Two ball bearings carry a robot's drive wheel on a fixed spindle, and something must keep their inner rings apart.

Measured from the spindle's shoulder:
- the first bearing lies from 0 to 9 mm and the second from 16 to 25 mm; a retaining ring follows at 25 mm;
- the spindle is 29.99 mm in diameter;
- the inner rings are 36 mm outside, and the seals begin just beyond;
- a sideways shove on the wheel passes up to 400 N from ring to ring.

The part stands still with the spindle while the outer rings turn. Needed: 400 a year.

The bearings leave 7 mm between them, so the part is a plain ring 7 mm long. Its two end faces do all the work.

The bore is 30.2 mm, which slides over the spindle and leaves the bearings to do the centring. The outside is 34 mm, 1 mm inside the rings' edge all round, so it can't rub on a seal. The remaining wall of 1.9 mm has 192 mm² of end face, and 400 N presses on it with only 2 MPa.

Strength therefore decides nothing, and free-cutting steel is chosen because it turns quickly and cleanly. Starting from tube saves boring out a solid bar. Blackening gives light rust protection without building up on the end faces.

The model, in OpenSCAD:

```openscad
// Inner spacer; z = 0 is its end toward the spindle's shoulder, 9 mm from that shoulder.

$fn = 96;

bearing_bore = 30;
bearing_w = 9;
bearing_z = [12, 28];  // where the bearings begin, on a scale that has the spindle's shoulder at 12
bearing_gap = bearing_z[1] - bearing_z[0] - bearing_w;

inner_spacer = [34, bearing_bore + 0.2];

eps = 0.01;

module sleeve(outside, inside, length) {
    difference() {
        cylinder(d = outside, h = length);
        translate([0, 0, -eps])
            cylinder(d = inside, h = length + 2 * eps);
    }
}

sleeve(inner_spacer[0], inner_spacer[1], bearing_gap);
```
